- The driven one of four parallel bars that swing a robot's pick-up head through 72°.
- Datum: the lower pivot. The upper pivot is 164 mm above it.
- Each pivot has a plastic bush, 7 mm outside, with a 4 mm barrel and a flange 11 mm across on the inner side.
- A 6 mm thick gear of 52 mm pitch diameter lies on the outer face, centred on the lower pivot. It has 3.4 mm holes on the bar's centre line at 11 and 18.5 mm.
- At the upper pivot, 6 mm is left for the bar beside the bush's flange.
- With the head up, the bar rests against a fixed round post 80 mm above the datum. The post's near side is 5 mm behind the pivot line. Lowered, the bar rests on a fixed screw head 65 mm from the datum, 5 mm ahead of that line.
- Torque from the gear: 3.8 N m at peak.
- One a year.

The pivot leaves 6 mm for the thickness, and the post stands 5 mm behind the centre line. A 10 x 6 mm flat bar fits both, so stock aluminium 6063-T6 is sawn to 176 mm, 6 mm beyond each pivot, and drilled in a jig.

At 3.8 N m the upper pivot pushes back with 3.8/0.164 = 23 N. At the outer gear screw that bends the bar with 23 × 145.5 = 3,350 N mm. The section there, less a 3 mm hole, has a modulus of 97 mm³, so the stress is 35 MPa, a small part of the yield.

Each pivot has a 7 mm seat with a 0.4 mm lead-in on the inner side, where the bush is pressed in. That leaves 1.5 mm of metal on either side. Two M3 threads go through the full 6 mm and hold the gear.

The part in FreeCAD (millimetres):

```python
"""Drive bar."""

import FreeCAD as App
import Part
from FreeCAD import Vector

X = Vector(1, 0, 0)
LEAD_IN = 0.4  # chamfer at the mouth of a seat
LINK = 164
BAR_T = 6
BAR_W = 10
BAR_END = 6
BUSH = (5, 7, 5, 11, 1)
GEAR_SCREWS = (11, 18.5)  # along the bar from its pivot


def bore(shape, diameter, depth, points, way):
    """Holes that enter at these points, against the given way."""
    return shape.cut([Part.makeCylinder(diameter / 2, depth, p, -way) for p in points])


def seat(shape, diameter, depth, points, way):
    """Bores with a lead-in, for what is pressed or slid into them."""
    shape = bore(shape, diameter, depth, points, way)
    return shape.cut([Part.makeCone(diameter / 2 + LEAD_IN, diameter / 2, LEAD_IN, p, -way) for p in points])


bar = Part.makeBox(BAR_T, BAR_W, LINK + 2 * BAR_END, Vector(-BAR_T / 2, -BAR_W / 2, -BAR_END))
bar = seat(bar, BUSH[1], BAR_T, [Vector(-BAR_T / 2, 0, z) for z in (0, LINK)], -X)
bar = bore(bar, 3, BAR_T, [Vector(BAR_T / 2, 0, z) for z in GEAR_SCREWS], X)

result = bar.removeSplitter()
Part.show(result)
```
